- Closes a controller case from below, between a circuit board and the soft liner of a forearm prosthesis.
- Case opening: 52.6 x 34.6 mm, corners 2.3 mm. Its lower edge lies on the liner at z 0, and a silicone rim on the liner, 2 mm high, grips the case all round.
- The board's underside lies at z 1.7 and carries solder joints and test pads.
- Datum: centre of the opening. Three M2 countersunk screws, heads 3.8 mm, pass at (-10, 0), (22.5, -13.5) and (22.5, 13.5) into inserts above the board, and must hold the board too.
- The wearer's arm lies behind the liner, so nothing may stand out below z 0.
- 100 a year, in sweat.

This plate has two jobs: to close the opening, and to press the board against whatever holds the inserts above it. It is sintered in PA12, which gives pads and countersinks in one step.

The plate measures 52 x 34 mm, so it drops into the case with 0.3 mm of play all round and lies flush with the edge. That gap is no seal: the liner's rim round the case has to keep sweat away from it. It is 1.2 mm thick. Three round pads, 6 mm across, rise another 0.5 mm to the board. They carry the clamping force straight through at the screws, and keep the rest of the plate 0.5 mm from the board. That clears test pads and surface-mount joints. Through-hole leads commonly stand out 1 mm or more, so any on this board must be trimmed until lead and solder stand less than 0.5 mm high. A plain 1.7 mm plate would bear on the joints and bend the board.

The screw holes are 2.4 mm and countersunk to 3.8 mm from below, so the heads don't press into the liner.

The model, in build123d:

```python
"""Controller floor. Shuts the case from below, and clamps the board on three pads"""

from build123d import *

BOARD_L = 52
BOARD_W = 34
BOARD_R = 2
BOARD_HOLES = [(-10, 0), (22.5, -13.5), (22.5, 13.5)]
BOARD_HOLE_D = 2.4
POST_D = 6
CASE_T = 1.2
BOARD_Z = 1.7
LOW = (Align.CENTER, Align.CENTER, Align.MIN)


def sunk_hole(seat, depth, d=1.8, head=3.1, above=2):
    """A hole for a countersunk screw whose head lies in the plane seat."""
    with BuildPart() as hole:
        with BuildSketch(Plane.XZ):
            Polygon((0, -depth), (d / 2, -depth), (d / 2, (d - head) / 2), (head / 2, 0), (head / 2, above), (0, above), align=None)
        revolve(axis=Axis.Z)
    return seat.location * hole.part


with BuildPart() as floor:
    with BuildSketch():
        RectangleRounded(BOARD_L, BOARD_W, BOARD_R)
    extrude(amount=CASE_T)
    with Locations(*BOARD_HOLES):
        Cylinder(POST_D / 2, BOARD_Z, align=LOW)
    add([sunk_hole(Plane((x, y, 0), z_dir=(0, 0, -1)), BOARD_Z, BOARD_HOLE_D, 3.8) for x, y in BOARD_HOLES], mode=Mode.SUBTRACT)

result = floor.part
```
